Between the connecting rod and the ceramic plunger of a high-pressure pump, this piece slides 20 mm in a 22 mm guide bore in aluminium, in splashed oil, and takes the rod's side thrust of 1.7 kN. Counting forward from the axis of the 15 mm crosshead pin, which must be fixed in it, the rod's fork reaches 12 mm and leaves a slot 13 mm wide that ends 26 mm behind; a 22 mm oil seal covers 74 to 81 mm at the rear end of the stroke and 54 to 61 mm at the front; and the plunger, a tube of 18 mm outside and 10 mm bore, with a 0.5 mm disc behind it, must start before 85 mm and is clamped by an M6 screw along the axis. Peak thrust is 8.9 kN, water can drip on the front end, and 12,000 are needed a year.

Drips and a rubbing seal call for a hard stainless surface: 420 steel, turned, milled, induction hardened to 52 HRC and ground to 21.94 mm, which gives 0.06 mm of play in the guide.

The rear end is milled to a tongue 12 mm wide, 0.5 mm clear of the fork on each side. Its rounded edges keep the full diameter, so they still slide in the guide and take the thrust beside the pin. The tongue ends 11 mm behind the pin, well short of the slot's end.

The pin hole is 14.96 mm, so the 15 mm pin is held by its fit alone and needs no clips in the narrow fork. It bears 8,900/(15 × 12) = 49 MPa.

The shoulder lies at 83 mm. The full diameter runs to 81.5 mm, so the seal never meets the chamfer. A 9.95 mm nose centres the plunger. The hard skin runs to 81.5 mm too, as the seal rubs up to 81 mm. Only the nose and the core, with its 19 mm deep M6 thread 8 mm beneath the skin, stay soft.

The part in CadQuery (millimetres):

```python
"""Plunger base."""

import math
import cadquery as cq

COARSE = {6: 1, 8: 1.25, 10: 1.5}
TAP_DRILL = {6: 5, 8: 6.8, 10: 8.5}
PLAY = 0.05
GUIDE_D = 22
PIN_D = 15
BASE_TAIL, BASE_L, TONGUE_W, TONGUE_END, NOSE_L, BASE_TAP = 11, 83, 12, 13, 3, 19
PIN_TIGHT, GUIDE_PLAY = 0.04, 0.06  # the fit alone holds the crosshead pin, and swells the tongue a little in its guide
SLEEVE_BORE = 10


def tan(degrees):
    return math.tan(math.radians(degrees))


def turned(profile):
    """A solid of revolution about z, from (radius, z) corners."""
    return cq.Workplane("XZ").polyline(profile).close().revolve(360, (0, 0, 0), (0, 1, 0))


def drilled_depth(size, depth):
    return depth + 2 * COARSE[size]


def tapped(size, depth):
    """A blind tapped hole down from z = 0, with the drill's point."""
    r, floor = TAP_DRILL[size] / 2, drilled_depth(size, depth)
    return turned([(0, 0), (size / 2, 0), (size / 2, -depth), (r, -depth), (r, -floor), (0, -floor - r / tan(59))])


def base_profile():
    r, nose = (GUIDE_D - GUIDE_PLAY) / 2, (SLEEVE_BORE - PLAY) / 2
    return [
        (0, BASE_L + NOSE_L),
        (nose - 0.4, BASE_L + NOSE_L),
        (nose, BASE_L + NOSE_L - 0.4),
        (nose, BASE_L),
        (r - 0.6, BASE_L),
        (r, BASE_L - 1.5),
        (r, 1 - BASE_TAIL),
        (r - 1, -BASE_TAIL),
        (0, -BASE_TAIL),
    ]


tongue_sides = (
    cq.Workplane("XY", origin=(0, 0, TONGUE_END))
    .pushPoints([(side * (TONGUE_W + GUIDE_D) / 2, 0) for side in (-1, 1)])
    .rect(GUIDE_D, GUIDE_D)
    .extrude(-2 * GUIDE_D)
)
pin_hole = cq.Workplane("YZ").circle((PIN_D - PIN_TIGHT) / 2).extrude(GUIDE_D, both=True)

base = (
    turned(base_profile())
    .cut(tongue_sides)
    .cut(pin_hole)
    .cut(tapped(6, BASE_TAP).translate((0, 0, BASE_L + NOSE_L)))
)

result = base
```
